Between a motor's front bearing and the guide tube ahead of it, a plate has to pass pulls of up to 2,000 N from bearing to tube, and also serve as the end stop for the retracting rod at the same force. Measured forward from the bearing's face, whose 32 mm outer ring stands still outside 27.4 mm while the inner ring turns inside 20.4 mm, a wave washer of 31.6 × 26.4 mm must start at 1.4 mm and be kept centred, and the tube's end, 18 mm bore, stands at 3.3 mm with 0.05 mm to be left free. A 9.525 mm screw passes through, the rod's stop is a 17 mm washer, the housing's bore is 32.03 mm, and 5,000 are made a year.

A plain round piece at this volume is turned from bar, in free-cutting 11SMnPb30. Aluminium would be marginal: the stop washer presses near the hole while the support lies out at the rim, and I estimate 260 MPa of bending at 2,000 N.

The rim is 31.8 mm across and 1.4 mm thick. It slides in the housing and carries the wave washer. Only its outer band, from 28 mm outward, touches the bearing; inside that the face is cut back 0.4 mm, clear of the inner ring and seal.

A 26 mm boss brings the plate to 3.25 mm. It centres the washer's 26.4 mm bore, meets the tube's end in a pull, and takes the stop washer inside the tube. The 0.05 mm left to the tube lets the wave washer keep its load. The 11.5 mm hole clears the screw by 1 mm all round and still leaves the stop washer a land nearly 3 mm wide.

The part in FreeCAD (millimetres):

```python
"""Thrust plate. Its rim (z = 0) bears on the bearing's outer ring. Its boss pilots the wave washer, hands a pull to the tube, and is the inner stop."""

import FreeCAD as App
import Part
from FreeCAD import Vector

LEAD_IN = 0.4
RELIEF_D = 28
SCREW_WAY = 11.5
PLATE_D, PLATE_RIM_T, PLATE_RELIEF = 31.8, 1.4, 0.4
PLATE_BOSS_D, PLATE_T = 26, 3.25


def half_section(*corners):
    """A section through the axis from (radius, z) corners."""
    points = [Vector(r, 0, z) for r, z in corners]
    return Part.Face(Part.makePolygon(points + points[:1]))


bore, rim, boss, relief = SCREW_WAY / 2, PLATE_D / 2, PLATE_BOSS_D / 2, RELIEF_D / 2
section = half_section((bore, PLATE_RELIEF), (relief - PLATE_RELIEF, PLATE_RELIEF), (relief, 0), (rim, 0), (rim, PLATE_RIM_T),
                       (boss, PLATE_RIM_T), (boss, PLATE_T - LEAD_IN), (boss - LEAD_IN, PLATE_T), (bore, PLATE_T))
plate = section.revolve(Vector(0, 0, 0), Vector(0, 0, 1), 360)

result = plate
Part.show(result)
```
